- Datum: middle of the lower edge of a sliding window pane; y up.
- Purpose: a finger hold on the front of the pane, which slides up 100 mm behind a robot's sheet cover. It also stops the pane in its closed position.
- Pane: 2 mm thick, with a 3.4 mm hole at y 8. Behind it lies a 3 mm plate with an M3 thread.
- Cover: 1.5 mm sheet, against which the pane is pressed from behind. Its opening is 45 mm wide, and its lower edge is at y 4 when the window is closed. The cover's front is flat over 56.8 mm.
- Two screw heads on the pane begin at y 24; keep below them.
- Load: about 5 N by one finger, often gloved.
- Wiped with 70% ethanol.
- Make 60 a year.

The grip sits outside the cover but is fixed to a pane inside it, so it needs a tongue through the opening. Tongue and handle are one PA12 print, painted, as 60 pieces don't justify a mould.

The tongue is 44.4 mm wide, which leaves 0.3 mm on each side of the opening. It is 2 mm thick against the 1.5 mm sheet, so the handle clears the cover's face by 0.5 mm and doesn't rub. Its lower edge lies at y 4 and lands on the opening's edge when the window is closed.

The handle is 55 mm wide and 4.5 mm thick. It overlaps the opening by 5 mm on each side and stays on the flat of the cover. Its lower edge is curved, and the front edges are rounded by 1 mm for the finger. The top ends at y 16, 8 mm below the screw heads.

One M3 x 12 screw is enough. It reaches through grip and pane into the plate, and the tongue between the opening's sides keeps the grip from turning.

CAD program (FreeCAD, mm):

```python
"""Window grip."""

import FreeCAD as App
import Part
from FreeCAD import Vector

CLEAR = {2: 2.4, 3: 3.4, 4: 4.5, 5: 5.5, 6: 6.6}  # clearance holes; a tapped hole has the screw's size

WINDOW_W = 45
WINDOW_Z = (381, 511)
GRIP_SCREW = (0, 8)
PANE_Z, GRIP_T = WINDOW_Z[0] - 4, 6.5


def block(x0, x1, y0, y1, z0, z1):
    return Part.makeBox(x1 - x0, y1 - y0, z1 - z0, Vector(x0, y0, z0))


points = [Vector(x, y, 2) for x, y in [(-27.5, 12), (-27.5, 16), (27.5, 16), (27.5, 12)]]
sides = Part.makePolygon(points)
front = Part.Arc(points[-1], Vector(0, 2, 2), points[0]).toShape()
profile = Part.Face(Part.Wire(sides.Edges + [front]))

part = profile.extrude(Vector(0, 0, GRIP_T - 2))
part = part.makeFillet(1, [e for e in part.Edges if e.CenterOfMass.z > GRIP_T - 0.01])
part = part.fuse(block(0.3 - WINDOW_W / 2, WINDOW_W / 2 - 0.3, WINDOW_Z[0] - PANE_Z, 16, 0, 2))
part = part.removeSplitter()
part = part.cut(Part.makeCylinder(CLEAR[3] / 2, GRIP_T, Vector(*GRIP_SCREW, 0)))

result = part
Part.show(result)
```
